A crawler's rear crossbeam is a 150 square tube with 10 mm walls, welded against the side of a track frame. The frame is an inverted channel of 10 mm plate, and its wall alone would flex where the beam's two upright walls meet it. Design the part that backs the channel from inside, one behind each beam wall.

From the roof's underside: the channel is 230 wide inside, its bends have a 12 inside radius, and its open edge is 185 down. The beam's walls lie between 65 and 75 either side of the beam's axis. The beam's underside is 67 down; its upper half stands above the roof and is carried on over it. Parts go in from below and stay in for good.

When half the loaded machine pushes a track outward, each part sees up to 9 kN m in its own plane. Wet, muddy surroundings. 480 a year.

The beam's wall needs a continuation inside the channel, so this is a plate of the same 10 mm, set exactly behind it. It is S355, laser cut, tumbled and welded in.

The outline spans the channel from wall to wall and reaches the roof. Both top corners are clipped by 15 to clear the 12 mm bends. It is 157 high, so it ends 28 above the channel's open edge.

The plate is 228 wide. At the channel's full 230 it would jam wherever the bends come out tight; 228 leaves 1 a side for the welds to bridge.

A 70 mm hole sits at mid-height, where bending stress is lowest. The section through it keeps 10 x (157³ - 70³) / 12 = 2.94 million mm⁴. If the plate took the whole 9 kN m without help from the channel, its edges would see 240 MPa there. At the inner wall the clip leaves 142 of height, and they would see 9,000,000 / (10 x 142² / 6) = 268 MPa, against 355 at yield.

CAD program (OpenSCAD, mm):

```openscad
// Diaphragm.

$fn = 96;

AXLE_Z = 270;
WALL = 10;
FRAME_W = 250;
FRAME_TOP = 372;
FRAME_IN = FRAME_W / 2 - WALL;
WEB_FOOT = 205;
WEB_CLIP = 15;
WEB_GAP = 1;  // a side, so that the plate goes into a tight channel; the welds bridge it
DIAPHRAGM_HOLE = 70;

// A plate across the channel; y points up, and y = 0 lies 92 below the roof's underside.
module web() {
    half = FRAME_IN - WEB_GAP;
    top = FRAME_TOP - WALL - AXLE_Z;
    foot = WEB_FOOT - AXLE_Z;
    polygon([
        [-half, foot],
        [half, foot],
        [half, top - WEB_CLIP],
        [half - WEB_CLIP, top],
        [WEB_CLIP - half, top],
        [-half, top - WEB_CLIP]
    ]);
}

linear_extrude(WALL)
    difference() {
        web();
        translate([0, (FRAME_TOP - WALL + WEB_FOOT) / 2 - AXLE_Z])
            circle(d = DIAPHRAGM_HOLE);
    }
```
